A vane swings in an oil chamber to turn the base of an underwater arm. Its seal must stop oil from crossing between the two sides.

Positions are from the shaft's axis and the chamber's middle plane:

- Chamber: 90 mm bore, flat walls 39 mm apart, sharp corners between them.
- Vane: tip at radius 44.9 mm, side faces at ±19.4 mm, on a 52 mm hub.
- The vane has a groove 3 mm wide and 2 mm deep along both sides and the tip. On the sides it ends in a half round at radius 25.7 mm.
- Sealing rings in the chamber's walls lie under the hub, out to radius 26 mm. The seal must meet them.
- Pressure: 210 bar from either side in turn, 240 bar at the relief valve.
- Motion: 270° of swing at 45°/s, of which the test stand allows 180°, in hydraulic oil.
- Ten a year.

The oil has three edges to get past and two corners between them, so the seal is one U without joints. It is milled from polyurethane sheet of 93 Shore A, hard enough to resist being forced into the vane's 0.1 mm gap. Ten a year don't justify a mould. A 1 mm cutter leaves a 0.5 mm radius in the U's two inner corners, which are drawn sharp. That adds 0.2 mm of squeeze there, for which the groove has room.

The U is 39.8 mm across and runs from radius 25.5 to 45.4 mm. It stands 0.5 mm proud of the vane, so the 0.1 mm gap squeezes its 2.5 mm height by 0.4 mm, about a sixth. It is 2.6 mm thick. Its outer edges narrow at 30° to a 0.9 mm crown, which limits rubbing and leaves room: the squeezed seal fills 83% of its groove. The section is symmetrical because pressure comes from both sides.

The outer corners stay sharp, to fill those of the chamber. The tips press 0.2 mm into the groove's ends and lap the wall's sealing rings by 0.3 mm, which closes the path beside the hub.

CAD program (FreeCAD, mm):

```python
"""Large vane seal."""

import math
import FreeCAD as App
import Part
from FreeCAD import Vector

bore, hub, width = 90, 52, 39
VANE_GAP = 0.1
SEAL_GROOVE = 3
SEAL_DEPTH = 2
SEAL_WIDTH, SEAL_CROWN, SEAL_SLOPE, SEAL_PROUD = 2.6, 0.9, 30, 0.5  # squeezed by a sixth, the seal fills 83% of its groove


def polygon(points):
    return Part.Face(Part.makePolygon(points + points[:1]))


GROOVE_START, SEAL_TIP_SLOPE = 1.2, 45  # from the hub's edge; of the vane seal's tips


def crowned(a, b, root_slope=SEAL_SLOPE):
    """A seal's section from a to b, which narrows to its crown at both ends."""
    near, far = ((SEAL_WIDTH - SEAL_CROWN) / 2 / math.tan(math.radians(slope)) for slope in (root_slope, SEAL_SLOPE))
    side = [(a, SEAL_CROWN / 2), (a + near, SEAL_WIDTH / 2), (b - far, SEAL_WIDTH / 2), (b, SEAL_CROWN / 2)]
    return [(u, -w) for u, w in side] + side[::-1]


tip, half = bore / 2 - VANE_GAP, width / 2 - VANE_GAP
root = hub / 2 + GROOVE_START - SEAL_GROOVE / 2 - 0.2

across = polygon([Vector(0, y, z) for y, z in crowned(-half - SEAL_PROUD, half + SEAL_PROUD)])
along = polygon([Vector(x, -width, z) for x, z in crowned(root, tip + SEAL_PROUD, SEAL_TIP_SLOPE)])
seal = across.extrude(Vector(bore, 0, 0)).common(along.extrude(Vector(0, 2 * width, 0)))
inside = Part.makeBox(tip - SEAL_DEPTH, 2 * (half - SEAL_DEPTH), 2 * SEAL_WIDTH,
                      Vector(0, SEAL_DEPTH - half, -SEAL_WIDTH))

result = seal.cut(inside).removeSplitter()
Part.show(result)
```
